A camera mast swivels by hand on a friction pivot. This piece joins the mast's tube to the pivot's pin. Datum: its lower face, on the axis.

- Below: a steel pin of 15.96 mm diameter with an 8 mm bore, of which 22 mm is to be held; and a 40 mm friction washer that needs a flat face.
- A 6 mm stop pin, 20 mm long, stands at 16.5 mm radius and must project 6 mm downward.
- Above: an aluminium tube, 40 mm outside and 34 mm inside, whose end is 20 mm up. It has a 5 mm pin hole through one wall, 22 mm above that end and, seen from above, a quarter turn anticlockwise from the stop pin.
- A camera lead with a 6.5 mm plug is fed down through the middle after assembly.
- Loads: 260 N sideways, and 16.5 N m of twist when the mast is pulled against its stop.
- 60 a year.

Everything here lies round one axis, so the piece is turned from 6061 bar; only two small holes are off it.

A flange 44 mm across and 20 mm high gives the washer its whole face. It takes the stop pin in a hole 14 mm deep, with 2.5 mm of metal outside it. The pivot pin sits 22 mm deep in a 16 mm bore and is bonded.

A 33.6 mm spigot goes 35 mm into the tube, with 0.2 mm all round for adhesive. A 5 mm cross pin backs up the bond. If it took all 16.5 N m at the spigot's surface, that would be 982 N, or 50 MPa in shear. Its hole is blind and leaves 3.5 mm to the lead's bore, so the pin can't touch the cable.

The top opens as a funnel from 28 mm down to the 8 mm bore, so a plug pushed from above finds its way.

The model, in build123d:

```python
"""Pole foot."""

from math import cos, radians, sin, tan
from build123d import *

UP = (0, 0, 1)
DOWN = (0, 0, -1)
RIGHT = (1, 0, 0)
BACK = (0, 1, 0)
ON_BASE = (Align.CENTER, Align.CENTER, Align.MIN)
PIVOT_D = 16
PIVOT_SINK = 22
FRICTION_T = 1.5
LEAD_WAY = 8
BARREL_D = 44
STOP_R = 16.5
STOP_D = 6
STOP_IN = 14
BOND_GAP = 0.03  # the hole of a dowel pin that is set with retaining compound is that much over
SEAT_Z = 620
POLE_D = 40
POLE_WALL = 3
ELBOW_Z = 1572
ELBOW_NECK = 48
SPIGOT_L = 35


def sind(a):
    return sin(radians(a))


def cosd(a):
    return cos(radians(a))


def tand(a):
    return tan(radians(a))


def polar(r, a):
    return r * cosd(a), r * sind(a)


def facing(point, way, x_dir=None):
    """A place at point whose z axis looks that way."""
    return Plane(point, x_dir=x_dir, z_dir=way).location


def rounded(corners, inset=0):
    """A polygon of (x, y) or (x, y, radius) corners; one that runs anticlockwise may be inset."""
    points, ends = [Vector(*c[:2]) for c in corners], []
    for k, corner in enumerate(corners):
        p, r = points[k], corner[2] if len(corner) > 2 else 0
        a, b = (points[k - 1] - p).normalized(), (points[(k + 1) % len(points)] - p).normalized()
        half, inward = a.get_angle(b) / 2, inset if b.cross(a).Z > 0 else -inset
        if inset:
            p, r = p + (a + b).normalized() * inward / sind(half), r and r - inward
        ends.append((p + a * r / tand(half), p + (a + b).normalized() * (r / sind(half) - r), p + b * r / tand(half)) if r else (p, None, p))
    with BuildSketch() as sketch:
        with BuildLine():
            for (start, middle, end), (onward, _, _) in zip(ends, ends[1:] + ends[:1]):
                if middle is not None:
                    ThreePointArc(start, middle, end)
                Line(end, onward)
        make_face()
    face = sketch.sketch.face()
    return face if face.normal_at().Z > 0 else -face


def boss(d, length, points, way=UP, mode=Mode.ADD):
    with Locations(*[facing(p, way) for p in points]):
        Cylinder(d / 2, length, align=ON_BASE, mode=mode)


def drill(d, depth, points, way=DOWN):
    boss(d, depth, points, way, Mode.SUBTRACT)


def turned(profile, mode=Mode.ADD):
    """Revolves (diameter, z) points about the z axis."""
    return revolve(Plane.XZ * rounded([(d / 2, *rest) for d, *rest in profile]), Axis.Z, mode=mode)


def pivot_seat(place, *stop_angles):
    """The side of a friction pivot that holds its pins; place lies on its face, z outward."""
    face = Plane(place)
    drill(PIVOT_D, PIVOT_SINK, [face.origin], -face.z_dir)
    drill(STOP_D + BOND_GAP, STOP_IN, [face.from_local_coords(polar(STOP_R, a)) for a in stop_angles], -face.z_dir)


POLE_FOOT_T = 20
POLE_Z, POLE_TOP = SEAT_Z + FRICTION_T + POLE_FOOT_T, ELBOW_Z - ELBOW_NECK
POLE_PIN_D, FOOT_PIN_L = 5, 12  # the foot's pin stops short of the lead
POLE_BORE = POLE_D - 2 * POLE_WALL
SPIGOT_D = POLE_BORE - 0.4  # bonded and pinned in the pole
POLE_FOOT_H = POLE_FOOT_T + SPIGOT_L
POLE_FOOT = [(LEAD_WAY, 0), (BARREL_D - 1, 0), (BARREL_D, 0.5), (BARREL_D, POLE_FOOT_T), (SPIGOT_D, POLE_FOOT_T), (SPIGOT_D, POLE_FOOT_H - 1), (POLE_BORE - 2, POLE_FOOT_H), (LEAD_WAY + 20, POLE_FOOT_H), (LEAD_WAY, POLE_FOOT_H - 6)]  # a funnel for the lead's plug
POLE_PIN_ZS = (22, POLE_TOP - POLE_Z - 22)

with BuildPart() as foot:
    turned(POLE_FOOT)
    pivot_seat(facing((0, 0, 0), DOWN, BACK), 0)
    drill(POLE_PIN_D, FOOT_PIN_L + 0.5, [(-POLE_D / 2, 0, POLE_FOOT_T + POLE_PIN_ZS[0])], RIGHT)

result = foot.part
```
